Design the housing of a hose swivel, which the owner takes off by hand to rinse it. z = 0 is its foot, on a flat stop; z runs toward the hose, in mm.

- Stub inside you: 35.9 at the foot to 35.6 at z 13. It has two 4 mm studs at z 5.6, 39.4 over their ends, and at 90 degrees to them two rounded ridges, 0.5 high and 3.4 wide, from the foot to z 2.3.
- Washer: z 13 to 14.
- Bearing ring: z 14 to 33.1, 35.5 outside, narrowing to 35.1. It turns in you and must not come out.
- Hose spigot: a 30 mm journal leaves through your top; its flange starts at z 37.5.
- A fixed housing with a 40.8 opening surrounds you, up to z 10 beside the studs and z 4 beside the ridges.

The hose pulls outward with 50 N. Sun, chlorine and grit. 30,000 a year.

Removal by hand suggests a bayonet, which needs no thread to fill with sand. The neck is moulded in ASA, 40 mm outside and 36.5 mm long, with a wall of about 2 mm.

Two L-shaped slots, 5.4 mm wide where the studs enter and 4.3 mm where they lock, take the studs and lock with a 24 degree turn. Each stud bears on about 6.5 mm² of wall, so 50 N gives roughly 4 MPa. Notches for the ridges give a click at the end of the turn. The slots go right through the wall, so the split mould halves form them from outside, and the fixed housing hides them.

The bore follows the ring's taper with 0.25 mm of play. At the top a lip 2.8 mm thick, with a 30.7 mm bore, laps the ring by about 2 mm and takes the pull. It stays 0.35 mm off the journal, so the ring does the guiding.

Two low stepped lugs on the outside give the fingers a hold.

The part in CadQuery (millimetres):

```python
"""Neck."""

from math import cos, radians, sin, tan
import cadquery as cq

CORE_DRAFT = 0.6
SLIP = 0.1  # play on each side of a seat that only locates
EASE = 0.3  # lead-in on small bores and pins
ROOT_R = 0.6  # inside corners
PLUG_LEAD = 0.4
STOP_D = 39.4
NECK_AT = 338
STUB_L = 13
STUD_D, STUD_Z, STUD_PLAY, BAYONET_TURN = 4, 5.6, 0.3, 24  # the neck's bayonet
CLICK_W = 3.4
CLICK_L = 2.6
NECK_D, NECK_L, NECK_SHOULDER = 40, 36.5, 3
NECK_BORE = 36
NECK_LIP_T = 2.8
LUG_AT, LUG_L, LUG_W, LUG_TIP_W, LUG_H = 358, 13, 3.6, 2.5, 0.9
LUG_STEPS, LUG_STEP_PITCH, LUG_STEP_L, LUG_STEP_W, LUG_STEP_H = 2, 2.8, 1.8, 4.4, 0.5
JOURNAL_D = 30
RUNNING_PLAY = 0.25


def slope(angle):
    return tan(radians(angle))


def turned(points):
    """A closed outline of radii and heights, revolved."""
    return cq.Workplane("XZ").polyline(points).close().revolve(360, (0, 0, 0), (0, 1, 0))


def neck_bore(z):
    """The radius of the neck's drafted bore at a height over its foot."""
    return NECK_BORE / 2 + (STUB_L - z) * slope(CORE_DRAFT)


def neck_slots():
    """Two L-shaped slots for the stub's studs and two notches for its ridges, all inside the fixed housing. It locks clockwise."""
    way, turn = STUD_D + STUD_PLAY, radians(BAYONET_TURN)
    near, far = NECK_BORE / 2 * sin(turn) - way / 2 / cos(turn), STOP_D / 2 * sin(turn) + way / 2 / cos(turn)
    low, high = STUD_Z - way / 2, STUD_Z + way / 2
    middle = NECK_BORE / 3 + NECK_D / 8
    slot = (
        cq.Workplane(cq.Plane((NECK_BORE / 3, 0, 0), (0, -1, 0), (-1, 0, 0)))
        .polyline([(0, low), (near, low), (near, 1), (near - 1, -1), (far + 1, -1), (far, 1), (far, high), (0, high)])
        .threePointArc((-way / 2, STUD_Z), (0, low))
        .close()
        .extrude(-NECK_D / 4)
        .edges("|X").edges(cq.selectors.NearestToPointSelector((middle, -far, high)))
        .fillet(STUD_D / 4)
        .edges("|X").edges(cq.selectors.NearestToPointSelector((middle, -near, low)))
        .fillet(ROOT_R)
    )
    return (
        cq.Workplane("XY")
        .box(CLICK_W - 2 * EASE, NECK_D + 2, 2 * CLICK_L)
        .union(slot)
        .union(slot.rotate((0, 0, 0), (0, 0, 1), 180))
    )


def make_neck():
    """A twist by its two lugs takes it off with the spigot, so that the swivel can be rinsed and its washer and ring changed."""
    outside, lip = NECK_D / 2, JOURNAL_D / 2 + RUNNING_PLAY + SLIP
    under, lug = NECK_L - NECK_LIP_T, LUG_AT - NECK_AT
    lugs = (
        cq.Workplane("XZ")
        .polyline([(-LUG_TIP_W / 2, lug + 1), (-LUG_W / 2, lug + LUG_L), (LUG_W / 2, lug + LUG_L), (LUG_TIP_W / 2, lug + 1)])
        .threePointArc((0, lug), (-LUG_TIP_W / 2, lug + 1))
        .close()
        .extrude(outside + LUG_H, both=True)
    )
    steps = (
        cq.Workplane("XY")
        .pushPoints([(0, 0, lug + LUG_L - LUG_STEP_L - k * LUG_STEP_PITCH) for k in range(LUG_STEPS)])
        .box(LUG_STEP_W, NECK_D + 2 * (LUG_H + LUG_STEP_H), LUG_STEP_L, centered=(True, True, False))
    )
    body = turned([(0, 0), (outside, 0), (outside, NECK_L - NECK_SHOULDER), (outside - NECK_SHOULDER, NECK_L), (0, NECK_L)])
    # the bore, with a lip that keeps the bearing ring in
    bore = turned([
        (0, 0), (neck_bore(0) + PLUG_LEAD, 0), (neck_bore(PLUG_LEAD), PLUG_LEAD), (neck_bore(under), under),
        (lip, under), (lip, NECK_L - EASE), (lip + EASE, NECK_L), (0, NECK_L),
    ])
    bore = bore.edges("%CIRCLE").edges(cq.selectors.RadiusNthSelector(2)).fillet(ROOT_R)
    return body.union(lugs).union(steps).cut(bore).cut(neck_slots())


result = make_neck()
```
